A brush hood of 2 mm aluminium sheet is carried by two arms welded to its back wall. The wall is too thin to take an arm's moment alone. Design the inner support behind each arm.

Datum is the roller's axis, x away from the arm, z up. The hood's outer section runs through (-55, 0), (-55, 55), (-40, 68), (40, 68), (49, 37), (71, 37), (77, 28) and (77, 3). The arm's 3 mm web meets the back wall from z 5 to z 52.

The roller is 100 mm across its bristles and turns at 300 rpm. Strip-brush holders lie inside the back wall up to z 18 and inside the front wall up to z 15.

The arm nearer the motor brings in about 60 N and 3 N·m at rest; allow twice that for knocks. The hood is washed from inside all day. Quantity: 600 a year.

The moment has to leave the back wall and go round the whole section, so the support is an arch that follows the hood's inner face from wall to wall, in the plane of the arm's web. It is flat 5052, 4 mm thick, laser-cut. The same alloy as the hood welds to it, and both are powder coated together afterwards. The 4 mm plate covers the 3 mm web even if one of them is welded slightly out of place.

A 106 mm bore about the roller's axis leaves 3 mm round the bristles. That gives the arch 13 mm of depth under the roof and about 6 at the hood's inner step.

The arch stops at z 20. At the back wall it is 3.9 mm wide there; carried on down to the axis it would taper to nothing, since bore and wall meet at x -53. The same cut passes 2 mm above the strip-brush holder at the back and 5 mm above the one at the front.

The model, in build123d:

```python
"""Hood rib."""

import math
from functools import cache
from build123d import *

BRUSH_D = 100
HOOD_T = 2
HOOD_TOP = 68
HOOD = [(-55, 0), (-55, 55), (-40, HOOD_TOP), (40, HOOD_TOP), (49, 37), (71, 37), (77, 28), (77, 3)]
END_FOOT = [(16, -24), (-18, -24)]
RIB_T, RIB_Z, RIB_BORE = 4, 20, BRUSH_D + 6  # an arch in the hood behind each arm
UP = (Align.CENTER, Align.CENTER, Align.MIN)


def at(point, axis=(0, 0, 1), across=None):
    """A place whose z points along axis."""
    axis = Vector(axis).normalized()
    across = Vector(across or ((1, 0, 0) if abs(axis.X) < 0.9 else (0, 1, 0)))
    return Location(Plane(point, across - axis * axis.dot(across), axis))


def up(z):
    return Pos(0, 0, z)


def inset(points, by):
    """A clockwise outline with each edge moved inward by its own distance."""
    lines = []
    for (x0, y0), (x1, y1), d in zip(points, [*points[1:], points[0]], by):
        length = math.hypot(x1 - x0, y1 - y0)
        a, b = (y1 - y0) / length, (x0 - x1) / length
        lines.append((a, b, a * x0 + b * y0 + d))
    return [((c * e - b * f) / (a * e - b * d), (a * f - c * d) / (a * e - b * d)) for (a, b, c), (d, e, f) in zip([lines[-1], *lines], lines)]


def outline(points, plane=Plane.XY, radius=0):
    with BuildSketch(plane) as sketch:
        with BuildLine():
            Polyline(*points, close=True)
        make_face()
        if radius:
            fillet(sketch.vertices(), radius)
    return sketch.sketch


def rod(places, d, length, mode=Mode.ADD):
    """A cylinder that stands on each place."""
    with Locations(*places):
        Cylinder(d / 2, length, align=UP, mode=mode)


def holes(places, d, depth):
    """A hole down from each place."""
    rod([p * up(-depth) for p in places], d, depth + 0.5, Mode.SUBTRACT)


def hood_inside():
    return outline(inset([*HOOD, *END_FOOT], [*[HOOD_T] * 7, 0, 0, 0]), Plane.XZ, 3)


@cache
def make_hood_rib():
    """Welded into the hood in line with an arm's web, whose moment it spreads round the section."""
    with BuildPart() as rib:
        extrude(hood_inside(), amount=RIB_T / 2, both=True)
        split(bisect_by=Plane.XY.offset(RIB_Z))
        holes([at((0, RIB_T / 2, 0), (0, 1, 0))], RIB_BORE, RIB_T)
    return rib.part


result = make_hood_rib()
```
